The robot's battery, 160 x 376 x 78 mm and 7 kg, slides in from the rear over a floor plate with three 120 x 92 mm windows, centred at y -70, 40 and 150. It needs a smooth, closed surface to slide on, and a stop in front.

Datum: middle of the base on the plate's top face, x across, y astern, mm. The battery's front face comes to y -148, against a foam pad squeezed to 2 mm; the pad is 140 x 18. A separate stop closes the rear at y 230.

Two straps over the battery have feet 24 long, held by M4 screws into the plate at (±94.5; -100, 180). Screw tips stand up to 1 mm out of the plate at (±63.5, -125) and (±66; 62, 98). Swinging arms come up beyond x ±80.5 between y -88 and 88. A bracket stands ahead of y -157. Allow a 3 g knock forwards, 206 N.

A single sheet of DC01, 1.5 mm thick, covers the windows and turns up at the front as the stop: laser, one bend, zinc.

The wall is 25 mm high and 160 mm wide, enough for the pad. Its inner face lies at y -150, which leaves the pad its 2 mm. The 206 N knock acts about 15 mm up: 3,090 N mm on 160 x 1.5² / 6 = 60 mm³ is 52 MPa, well within mild steel.

The tray is just as wide as the battery, so it stays clear of the arms. Only at the straps do ears reach out, 24 mm long like the feet, so the straps' four screws hold the tray too and it needs none of its own.

Six 6.6 mm holes let the screw tips stand inside the sheet's thickness, under the battery. The rear edge has no lip, so the battery slides straight on.

The part in build123d (millimetres):

```python
"""Battery tray. The battery slides in on it from the rear, under the straps, up to its front wall.

The origin lies on the plate's top face under the battery's middle, at y 40 from the brief's datum.
"""

from build123d import *

THIN_T = 1.5
CLEAR = {2.5: 2.9, 3: 3.4, 4: 4.5, 5: 5.5, 6: 6.6, 8: 9, 10: 11}
WHEEL_X = 122
AXLE_Y = -30
BRAKE_T = 17
BRAKE_GAP = 1.5
BRAKE_BACK = -BRAKE_GAP - BRAKE_T
ARM_L = 115
ARM_W = 20
ARM_Z = BRAKE_BACK - ARM_W
SLEEVE_L = 50
ARM_MIDDLE = ARM_Z + ARM_W / 2
ARM_X = WHEEL_X + ARM_MIDDLE
PIVOT_Y = AXLE_Y - ARM_L
FORK_X = ARM_X + (ARM_W - SLEEVE_L) / 2
STIRRUP_AT = (117, 80)
STIRRUP_W = 78
STIRRUP_L = 60
BATTERY_W = 160
BATTERY_L = 376
BATTERY_Y = 40
BATTERY_PLAY = 1
PAD_FITTED = 2
STOP_WALL = 25
BAY_END = BATTERY_L / 2 + PAD_FITTED
STRAP_Y, STRAP_W, FOOT, FOOT_HOLE = (-100, 180), 24, 20, 12
SIDES = (1, -1)  # left, right
UP = (0, 0, 1)


def grid(dx, dy, x=0, y=0):
    """The corners of a rectangle about (x, y); two points if a side is 0."""
    return sorted({(x + i * dx / 2, y + j * dy / 2) for i in SIDES for j in SIDES})


def paired(x, ys):
    return [(s * x, y) for s in SIDES for y in ys]


FORK_HOLES = grid(30, 40)
FORK_SCREWS = [(s * FORK_X + x, PIVOT_Y + y) for s in SIDES for x, y in FORK_HOLES]
STIRRUP_HOLES = grid(STIRRUP_W + 2 * FOOT_HOLE, STIRRUP_L - 24)
STIRRUP_SCREWS = [(s * STIRRUP_AT[0] + x, STIRRUP_AT[1] + y) for s in SIDES for x, y in STIRRUP_HOLES]
STRAP_SPAN = BATTERY_W + 2 * BATTERY_PLAY + 2 * THIN_T
STRAP_SCREWS = paired(STRAP_SPAN / 2 + FOOT_HOLE, STRAP_Y)


def strip(corners, t, radius=None):
    """Section of a bent sheet: one face runs through the corners, the metal lies to its left."""
    radius = radius or t
    points = [Vector(*c) for c in corners]
    ways = [(b - a).normalized() for a, b in zip(points, points[1:])]
    lefts = [Vector(-w.Y, w.X) for w in ways]
    others = [p + (a + b) * (t / (1 + a.dot(b))) for p, a, b in zip(points, lefts[:1] + lefts, lefts + lefts[-1:])]
    with BuildSketch() as section:
        with BuildLine():
            Polyline(*others, *points[::-1], close=True)
        make_face()
        for p, q, a, b in zip(points[1:], others[1:], ways, ways[1:]):
            outside, inside = (p, q) if a.cross(b).Z > 0 else (q, p)
            fillet(section.vertices().sort_by_distance(outside)[0], radius + t)
            fillet(section.vertices().sort_by_distance(inside)[0], radius)
    return section.sketch


def circles(*patterns):
    """A sketch of holes: each pattern is a diameter and its places."""
    with BuildSketch() as sketch:
        for d, places in patterns:
            with Locations(*places):
                Circle(d / 2)
    return sketch.sketch


with BuildPart() as tray:
    extrude(Plane.YZ * strip([(-BAY_END - THIN_T, STOP_WALL), (-BAY_END - THIN_T, 0), (BATTERY_L / 2, 0)], THIN_T), BATTERY_W / 2, both=True)
    with BuildSketch():  # ears under the straps' feet
        with Locations(*[(0, at - BATTERY_Y) for at in STRAP_Y]):
            RectangleRounded(STRAP_SPAN + 2 * FOOT, STRAP_W, 3)
    extrude(amount=THIN_T)
    tips = [(x, y) for x, y in FORK_SCREWS + STIRRUP_SCREWS if abs(x) < BATTERY_W / 2 and y > BATTERY_Y - BAY_END]  # of screws that come up through the floor
    extrude(Pos(0, -BATTERY_Y, 0) * circles((CLEAR[4], STRAP_SCREWS), (CLEAR[6], tips)), THIN_T, UP, mode=Mode.SUBTRACT)

result = tray.part
```
